- Pocket for the temperature probe that controls a gas heater and trips it when too hot. The probe must be exchangeable while the line is under pressure.
- Datum: the axis of the heater's outlet throat; the pocket lies square to it.
- Throat: 47.6 mm bore in a round collar, 76 mm outside, with a 12 mm cross hole through one wall.
- The probe should measure at the throat's middle, where the gas is mixed. Its sheath is 6 mm in diameter and it has an M12 thread, 12 mm long.
- A felt jacket round the throat reaches 77 mm from the axis at the pocket's centre line; the probe's thread must be reachable through it.
- 14 bar outside the pocket, up to 280 °C; nitrogen with up to 5% hydrogen, at 1 ppb purity.
- One per machine, 20 machines a year.

A closed pocket keeps the gas in when the probe is unscrewed, so the part is a blind tube turned from 316L bar and electropolished.

The stem is 11.8 mm in diameter and 55 mm long. From the collar's surface, 38 mm out, it passes the axis by 17 mm and ends 6.8 mm short of the far wall. The 7 mm bore stops 8 mm before the tip, which still lets the sheath reach past the middle of the gas.

Pressure from outside gives 2 x 1.4 x 5.9² / (5.9² - 3.5²) = 4.3 MPa, so the stem could be kept slim. Even so it covers 11.8 x 40.8 = 481 mm² of the throat's 1,780 mm², which I accept.

Outside, the body widens to 20 mm to hold the M12 thread. It starts with a cone 3 mm long, which leaves a groove for the weld on the round collar. At 40 mm long it ends 78 mm from the axis, about level with the jacket's skin.

The model, in OpenSCAD:

```openscad
// Outlet well. Its tip crosses the middle of the throat, where the gas has mixed; its shoulder is welded on the collar.
// z = 0 is the shoulder, on the collar's surface 38 mm from the throat's axis; z points outward, away from the gas.

$fn = 96;
eps = 0.01;

WELL_OUT = 40;
WELL_BORE = 7;
WELL_TIP = 8;
WELL_THREAD = 12;
WELL_SOCKET = 15;

// Outlet well
tip = 11.8;
d = 20;
inside = 55;

COARSE = 1.75;  // ISO 261 pitch of M12
CORE = 10.2;    // drilled hole for the thread

module bore(d, z0, z1) {
    translate([0, 0, z0])
        cylinder(d = d, h = z1 - z0);
}

// Cuts a blind coarse thread, at its outside diameter, and its drilled hole, which runs two pitches deeper.
module tapped(d, core, pitch, depth) {
    bore(d, -depth, eps);
    bore(core, -depth - 2 * pitch, eps);
}

// Revolves a profile of (diameter, z) about z.
module turn(points) {
    rotate_extrude()
        polygon([for (p = points) [p[0] / 2, p[1]]]);
}

difference() {
    turn([
        [0, -inside], [tip, -inside], [tip, 0], [tip + 2, 0],
        [d, 3], [d, WELL_OUT], [0, WELL_OUT]
    ]);
    bore(WELL_BORE, WELL_TIP - inside, WELL_OUT + eps);
    translate([0, 0, WELL_OUT])
        tapped(WELL_THREAD, CORE, COARSE, WELL_SOCKET);
}
```
